Each rim of a small track wheel needs a soft running surface of 23.5 mm radius, on which smooth acetal track links roll under 15 N. The rim offers a channel with a 39 mm diameter floor, 4.6 mm wide, between a 45.4 mm flange on the side toward the wheel's middle and a 40.8 mm lip, 1.2 mm thick, on the other; at the outboard rim, the track's edge is 2.4 mm beyond the lip's inner wall. It has to go on by hand, stay put in skid turns without glue, and be made 16,000 times a year.

Soft TPE can be injection-moulded and stretched over the lip by hand: from a 38.7 mm bore to 40.8 mm is about 5 %. Once in the channel it stays stretched by 0.8 %, which holds it on the floor while the flange and lip stop it sideways.

Stretching makes the ring thinner, so the moulded outside has to allow for it. A tread of 46.75 mm diameter grows to 47 on the rim, with the rubber's volume unchanged. The tread then stands 0.8 mm above the flange, and the links roll on rubber.

The foot fills the channel's 4.6 mm. Above the lip the section widens to 6 mm and covers the lip's edge; on the outboard rim it ends 1 mm short of the track's edge. A rounded shoulder and a small step finish that side. The mould parts round the middle of the tread.

The model, in FreeCAD:

```python
"""Tyre. As moulded. Stretched over the lip into its channel, it grows to the wheel's radius.

z is measured from the wheel's middle plane toward the lip, whose inner wall is at LIP_BACK.
"""

from math import sin, sqrt, tan
import FreeCAD as App
import Part
from FreeCAD import Vector

LEAD_IN = 0.3
WHEEL_R, WHEEL_HALF, GROOVE_HALF = 23.5, 15.5, 8
TYRE_EDGE, TYRE_STEP_R = 0.7, 21.8
TYRE_SEAT_R, TYRE_STRETCH = 19.5, 0.15
TREAD_R = sqrt(WHEEL_R**2 - TYRE_SEAT_R**2 + (TYRE_SEAT_R - TYRE_STRETCH) ** 2)  # as moulded; on its seat it grows to WHEEL_R
GUIDE_T = 1.5
LIP_R = 20.4
LIP_T = 1.2
RIM_FACE = 15.3


def half_section(*points):
    """A profile of (radius, z) points, to be revolved about z; a third number rounds that corner."""
    corners = [Vector(point[0], 0, point[1]) for point in points]
    ends, arcs = [], []
    for i, point in enumerate(points):
        corner = corners[i]
        if len(point) == 3:
            corner_r = point[2]
            back = (corners[i - 1] - corner).normalize()
            ahead = (corners[(i + 1) % len(corners)] - corner).normalize()
            half_angle = back.getAngle(ahead) / 2
            setback = corner_r / tan(half_angle)
            start, end = corner + back * setback, corner + ahead * setback
            middle = corner + (back + ahead).normalize() * (corner_r / sin(half_angle) - corner_r)
            ends.append((start, end))
            arcs.append(Part.Arc(start, middle, end).toShape())
        else:
            ends.append((corner, corner))
            arcs.append(None)

    edges = []
    for i, arc in enumerate(arcs):
        if arc:
            edges.append(arc)
        edges.append(Part.LineSegment(ends[i][1], ends[(i + 1) % len(ends)][0]).toShape())
    return Part.Face(Part.Wire(edges))


LIP_BACK, GUIDE_FACE = RIM_FACE - LIP_T, GROOVE_HALF + GUIDE_T

bore_r, step_z = TYRE_SEAT_R - TYRE_STRETCH, WHEEL_HALF - TYRE_EDGE
tyre = half_section(
    (bore_r, GUIDE_FACE, LEAD_IN), (TREAD_R, GUIDE_FACE, LEAD_IN), (TREAD_R, step_z, TYRE_EDGE),
    (TYRE_STEP_R + LEAD_IN, step_z), (TYRE_STEP_R, WHEEL_HALF), (LIP_R, WHEEL_HALF), (LIP_R, LIP_BACK), (bore_r, LIP_BACK),
).revolve(Vector(0, 0, 0), Vector(0, 0, 1), 360)

result = tyre
Part.show(result)
```
